The on/off button of a toy quadcopter passes a finger's push to a small switch on the circuit board. Heights are in mm below the top face of the cover around it.

- Runs in a round bore, 10.3 across, from 0 to 3 deep. The bore's lower end must keep the button in.
- Rests on the switch's 3.5 wide plunger, whose top is 5.9 deep.
- Switch travel is 0.25, at 1.6 N.
- Tolerances must never hold the switch down.
- Flush with the cover at rest, easy to find by touch, and matching a glossy ABS cover.
- Put in from below before the board is fitted.
- 200,000 a year.

To match the cover it is ABS, injection moulded, and fully round so that it fits at any angle.

The body is 9.9 mm across, which leaves 0.2 mm all round in the bore. An 11.6 mm flange stops under the bore's lower end. Even with the button pushed to one side, 0.45 mm of flange still overlaps.

At rest the button stands on the switch, with its flange 0.4 mm below the stop. That float is the room for tolerances: the cover can sit a little low without pressing the switch.

A central stem, 2.2 mm thick at its root and 2.0 mm at its tip, reaches the switch well inside its 3.5 mm plunger. Round it the button is hollow, with walls of about 1 mm. A solid stem would be over twice as thick as the 1 mm top it meets, so it would cool last and pull a sink mark into the middle of the glossy top. The stem therefore has a hole from its tip, 3.9 mm deep, which leaves a tube with a wall of 0.45 mm at the tip and 0.6 mm at the root, and keeps the top 1 mm thick. The hole narrows from 1.1 to 1.0 mm, so that the stem slips off the mould's pin. The top is dished by 1 mm, which lets a finger find it while the rim stays flush.

CAD program (FreeCAD, mm):

```python
"""Button. z = 0 is the face of the flange that the cover's collar keeps in."""

import FreeCAD as App
import Part
from FreeCAD import Vector

WALL = 1.0
ROOT = 0.3  # radius of hidden inside corners
STEM_CORE = 1.0  # hole up the stem, which keeps a sink mark out of the top
COVER_TOP = 38
BUTTON_D = 9.9
DISH = 1.0
COLLAR_Z, BUTTON_FLANGE, PLUNGER = 35, 11.6, 2.2
BUTTON_FLOAT = 0.4  # the button rests on the switch, this far under the collar, so that no tolerance keeps it pressed
FLANGE_Z = COLLAR_Z - BUTTON_FLOAT
BOARD_Z, BOARD_T = 27, 0.8
BOARD_TOP = BOARD_Z + BOARD_T
SWITCH_H = 4.3

r, top, tip = BUTTON_D / 2, COVER_TOP - FLANGE_Z, BOARD_TOP + SWITCH_H - FLANGE_Z
section = [(0, top), (0, tip), (PLUNGER / 2 - 0.1, tip), (PLUNGER / 2, top - DISH - WALL), (r - WALL - 0.1, top - WALL - 0.3),
           (r - WALL, -WALL), (BUTTON_FLANGE / 2, -WALL), (BUTTON_FLANGE / 2, 0), (r, 0), (r - 0.03, top), (0, top)]
profile = Part.Face(Part.makePolygon([Vector(x, 0, z) for x, z in section]))
button = profile.revolve(Vector(0, 0, 0), Vector(0, 0, 1), 360)

corners = [e for e in button.Edges if isinstance(e.Curve, Part.Circle) and 0.1 < e.CenterOfMass.z < top - WALL - 0.1]
button = button.makeFillet(ROOT, corners)

# the dish, DISH deep, leaves a flat rim around it
dish_r = ((r - 0.3) ** 2 + DISH ** 2) / (2 * DISH)
button = button.cut(Part.makeSphere(dish_r, Vector(0, 0, top - DISH + dish_r)))

# the stem's hole, with draft, ends a wall's thickness under the dish
button = button.cut(Part.makeCone(STEM_CORE / 2 + 0.05, STEM_CORE / 2, top - DISH - WALL - tip, Vector(0, 0, tip)))

result = button
Part.show(result)
```
